Between the two drive bays of a black rack front, a cover 47 mm wide and 88 high hides a flat steel leg whose face lies 4 mm behind the cover's own face. It must go on and stay on without screws, and bear a 100 N lean. Heights are from the lower edge: a round button of 12 mm with a 15 mm flange sits at 20.5 and presses forward on the cover's inside with about 1 N, and two 3 mm lamps shine through at 38 and 46. Above and below, 1 mm sheets run backward with inner faces at heights 1 and 87, each with a window on the centreline, 18 wide, from 21 to 26 mm behind the face. In line with the windows the leg is notched, also 18 wide, below height 4 and above 83. Four screw heads, 5.7 across and 1.65 high, stand on the leg's face at heights 10 and 78, 15.65 to each side of the centreline. Yearly need is 2,000; mains equipment stands behind, so it must resist flame.

A lean has to reach the steel leg without bending the face. The part is therefore a shallow shell with 1.6 mm walls whose rim and two cross ribs stand on the leg.

Two hooks, 17.6 mm wide, reach back to the windows. Each barb is 1 mm high and must bend 0.9 mm to pass the sheet's edge. Over the 17.5 mm of arm behind the rim, 1.6 thick at the root, the strain is 1.5 x 1.6 x 0.9 / 17.5² = 0.7 per cent, which PC-ABS takes easily. The catch face slopes at 45 degrees and stays sprung by 0.4 mm, so it pulls the shell onto the leg whatever the small errors in the sheet.

Flame-retardant PC-ABS is injection moulded with 1 degree of draft; the barbs need two side cores. The button's hole is 12.5 mm with a bevelled edge, and the lamp holes are 3.6.

The part in CadQuery (millimetres):

```python
"""Centre bezel: the face lies on z = 0, the rest behind it at negative z; y points up from half height."""

import math

import cadquery as cq

T, EAR_T = 1, 2
H = 88
EAR_Y = 6
LEG_Y = EAR_Y - EAR_T
BAY_X, BAY_W = 98.5, 150
BAY_IN = BAY_X - BAY_W / 2
WALL, DRAFT, ROOT_R, RIB, RIB_YS = 1.6, 1, 0.4, 1, (-11, 22)  # inside the mouldings
WINDOW_W = 18
WINDOW_Y = 21
WINDOW_L = 5
HOOK_PLAY = 0.1
HOOK_SPRING = 0.4
BARB = 1
BUTTON_Z, BUTTON_D = 20.5, 12
LAMP_ZS = (38, 46)
LAMP_D = 3

BEZEL_HOOK = H / 2 - T - HOOK_PLAY  # the hooks' outer faces
CATCH = WINDOW_Y - HOOK_PLAY - HOOK_SPRING + BARB  # the top of the barb


def hook():  # its catch slopes at 45 degrees on the window's edge, and draws the bezel onto the frame
    tip = WINDOW_Y + WINDOW_L - 0.4
    top_x = (WINDOW_W - 0.4) / 2
    tip_x = top_x - tip * math.tan(math.radians(DRAFT))
    front = (
        cq.Workplane("XZ")
        .polyline([(-top_x, 0), (top_x, 0), (tip_x, -tip), (-tip_x, -tip)])
        .close()
        .extrude(5, both=True)
    )
    return (
        cq.Workplane("YZ")
        .polyline([(0, -1.2), (-WALL, -1.2), (-1.1, -tip), (-0.1, -tip), (BARB, -CATCH - 0.6), (BARB, -CATCH), (0, BARB - CATCH)])
        .close()
        .extrude(WINDOW_W / 2, both=True)
        .intersect(front)
    )


def bezel_shell(width, height):
    """A drafted shell that stands on the frame's leg, with two ribs and two hooks."""
    shell = (
        cq.Workplane("XY", origin=(0, 0, -LEG_Y))
        .rect(width, height)
        .extrude(LEG_Y, taper=DRAFT)
        .faces(">Z")
        .edges()
        .fillet(0.6)
    )
    ribs = cq.Workplane("XY").pushPoints([(0, y) for y in RIB_YS]).box(BAY_W, RIB, 2 * LEG_Y)
    pockets = (
        cq.Workplane("XY", origin=(0, 0, -LEG_Y))
        .rect(width - 2 * WALL, height - 2 * WALL)
        .extrude(LEG_Y - WALL, taper=DRAFT)
        .cut(ribs)
        .faces(">Z")
        .edges()
        .fillet(ROOT_R)
    )
    arm = hook().translate((0, BEZEL_HOOK, 0))
    return shell.cut(pockets).union(arm).union(arm.rotate((0, 0, 0), (0, 0, 1), 180))


result = (
    bezel_shell(2 * BAY_IN, H)
    .faces(">Z")
    .workplane(origin=(0, 0, 0))
    .pushPoints([(0, BUTTON_Z - H / 2)])
    .cskHole(BUTTON_D + 0.5, BUTTON_D + 2, 90)
    .pushPoints([(0, z - H / 2) for z in LAMP_ZS])
    .hole(LAMP_D + 0.6)
)
```
